This housing turns air at up to 0.9 MPa from a brass stem into a 6 mm tube at right angles, and swivels by hand. Heights count from the top of the stem's collar: the journal is 11 mm across, then 10.85 mm from 3.3 mm up; two 8.5 × 1.5 O-rings lie in 8.8 mm grooves at 3.3 and 8.9 mm, with the air outlet at 6.1 mm. A catch groove, 10.1 mm across, runs from 10.4 to 11.3 mm, under a 10.85 mm barb; a hexagon, 10.1 mm over corners, starts at 12.2 mm. The housing goes on over both. The tube's socket holds, from inside out, a rubber seal (9 mm room, 2 mm long), loose rings 9.65 mm across and 2.6 mm long together, and a pressed-in guide ring with a 9.9 mm shank, 2.8 mm long, and a 10.3 mm barb, whose back lies 1.2 mm from the ring's inner end. The tube may be pulled with 120 N. Needed: 80,000 a year.

The housing has to snap on once and then swivel, which suits moulded acetal. An inner lip of 10.25 mm stretches 5.9% to pass the 10.85 mm barb, then runs in the catch groove.

The body is 14 mm across and 12 mm high, which leaves 0.2 mm under the hexagon. Its bore widens downward from 11 to 11.18 mm for draft, and the O-rings are still squeezed 22 to 26%. A 12 mm mouth leads them in.

A 3.5 mm passage leaves the stem at mid-height. The tube stops 9 mm from the stem's axis, and the seal's room starts at 10.4 mm. Beyond it a 9.8 mm bore takes the rings and grips the guide ring's shank, and a 10.25 mm groove catches its barb. The socket is 12 mm outside, so 0.87 mm of wall is left at that groove: 120 N puts about 4 MPa in it. The barb's hold is to be tested.

The part in CadQuery (millimetres):

```python
"""Elbow.

Z runs up the stem's axis from the housing's mid-height, 6.1 mm above the top of the stem's collar; the tube's socket points along +X.
ELBOW_Z, HEX_Z and BARB_Z count from the collar's underside, 2.5 mm below its top.
"""

import math
import cadquery as cq

EDGE = 0.3  # broken edges and small lead-ins
FINE_EDGE, CHAMFER = 0.2, 0.5
LEAD_IN = 1  # length of the cone at the mouth that guides the O-rings in
DRAFT = 0.5
COLLAR_L = 2.5
BARB_L = 0.9
ELBOW_D, ELBOW_L, ELBOW_R, NECK_BLEND = 14, 12, 0.6, 0.5
ELBOW_BORE, ELBOW_MOUTH_D, ELBOW_PLAY = 11, 12, 0.1
ELBOW_LIP_D, ELBOW_LIP_L = 10.25, 0.7
NECK_D, NECK_END = 8, 8.6
TUBE_SOCKET_D, TUBE_SOCKET_START, TUBE_SOCKET_END = 12, 10.2, 17.8
PASSAGE_D = 3.5
TUBE_BORE, TUBE_STOP = 6.2, 9  # for 6 mm push-in tube, ISO 14743
TUBE_SEAL_D, TUBE_SEAL_X, TUBE_SEAL_L = 9, 10.4, 2  # room of the tube seal
GUIDE_SEAT_D, GUIDE_GROOVE_D, GUIDE_GROOVE_L = 9.8, 10.25, 1.2  # the groove takes the guide ring's barb
BACK_RING_L = 2.4
BACK_RING_PLAY = 0.1  # the 9.8 mm bore starts this much early, so that the loose rings can float on the rubber seal
GRIP_T = 0.2
ELBOW_Z = COLLAR_L + ELBOW_PLAY + ELBOW_L / 2
HEX_Z = COLLAR_L + ELBOW_L + 2 * ELBOW_PLAY
BARB_Z = HEX_Z - BARB_L
ELBOW_LIP_TOP = BARB_Z - ELBOW_PLAY - ELBOW_Z
BACK_RING_X = TUBE_SEAL_X + TUBE_SEAL_L
GRIP_X = BACK_RING_X + BACK_RING_L
GUIDE_X = GRIP_X + GRIP_T


def tan(degrees):
    return math.tan(math.radians(degrees))


def drafted(d, length):
    """What a moulded diameter grows to over that length toward the open end."""
    return d + 2 * length * tan(DRAFT)


def turned(plane, *profile):
    """A solid of revolution about the plane's y axis, through each (diameter, height)."""
    points = [(0, profile[0][1])] + [(d / 2, h) for d, h in profile] + [(0, profile[-1][1])]
    return cq.Workplane(plane).polyline(points).close().revolve(360, (0, 0, 0), (0, 1, 0))


def rims(*circles):
    """Picks the circular edges around the tube's axis at each (diameter, x)."""
    return lambda edge: edge.geomType() == "CIRCLE" and any(
        abs(edge.radius() - d / 2) < 1e-4 and abs(edge.Center().x - x) < 1e-4 for d, x in circles)


end, lip_z = ELBOW_L / 2, ELBOW_LIP_TOP - ELBOW_LIP_L
groove_end = GUIDE_X + GUIDE_GROOVE_L

# housing and neck
elbow = (
    cq.Workplane("XY", origin=(0, 0, -end))
    .circle(ELBOW_D / 2)
    .extrude(ELBOW_L)
    .faces("|Z")
    .edges()
    .fillet(ELBOW_R)
    .union(cq.Workplane("YZ").circle(NECK_D / 2).extrude(NECK_END))
    .edges("not(%CIRCLE or %LINE)")
    .fillet(NECK_BLEND)
)

# tube socket
socket = turned(
    "YX",
    (NECK_D, NECK_END),
    (TUBE_SOCKET_D, TUBE_SOCKET_START),
    (TUBE_SOCKET_D, TUBE_SOCKET_END - EDGE),
    (TUBE_SOCKET_D - 2 * EDGE, TUBE_SOCKET_END),
)
elbow = (
    elbow.union(socket)
    .edges()
    .filter(rims((NECK_D, NECK_END), (TUBE_SOCKET_D, TUBE_SOCKET_START)))
    .fillet(ELBOW_R)
)

# stem bore with its snap lip, and the lead-in at its mouth
stem_bore = turned(
    "XZ",
    (drafted(ELBOW_BORE, lip_z + end), -end),
    (ELBOW_BORE, lip_z),
    (ELBOW_LIP_D, lip_z + EDGE),
    (ELBOW_LIP_D, ELBOW_LIP_TOP),
    (ELBOW_BORE, ELBOW_LIP_TOP),
    (ELBOW_BORE, end),
)
elbow = elbow.cut(stem_bore).cut(turned("XZ", (ELBOW_MOUTH_D, -end), (ELBOW_BORE, LEAD_IN - end)))

# passage, tube bore, seal room and guide seat
tube_bore = turned(
    "YX",
    (PASSAGE_D, 0),
    (drafted(PASSAGE_D, TUBE_STOP), TUBE_STOP),
    (TUBE_BORE, TUBE_STOP),
    (drafted(TUBE_BORE, TUBE_SEAL_X - TUBE_STOP), TUBE_SEAL_X),
    (TUBE_SEAL_D, TUBE_SEAL_X),
    (TUBE_SEAL_D, BACK_RING_X - BACK_RING_PLAY),
    (GUIDE_SEAT_D, BACK_RING_X - BACK_RING_PLAY),
    (GUIDE_SEAT_D, GUIDE_X),
    (GUIDE_GROOVE_D, groove_end - CHAMFER),
    (GUIDE_GROOVE_D, groove_end),
    (GUIDE_SEAT_D, groove_end + EDGE),
    (GUIDE_SEAT_D, TUBE_SOCKET_END - FINE_EDGE),
    (GUIDE_SEAT_D + 2 * FINE_EDGE, TUBE_SOCKET_END),
)
elbow = (
    elbow.cut(tube_bore)
    .cut(turned("YX", (TUBE_BORE, TUBE_SEAL_X - EDGE), (TUBE_BORE + 2 * EDGE, TUBE_SEAL_X)))
    .edges()
    .filter(rims((TUBE_BORE, TUBE_STOP), (TUBE_SEAL_D, TUBE_SEAL_X)))
    .fillet(EDGE)
)

result = elbow
```
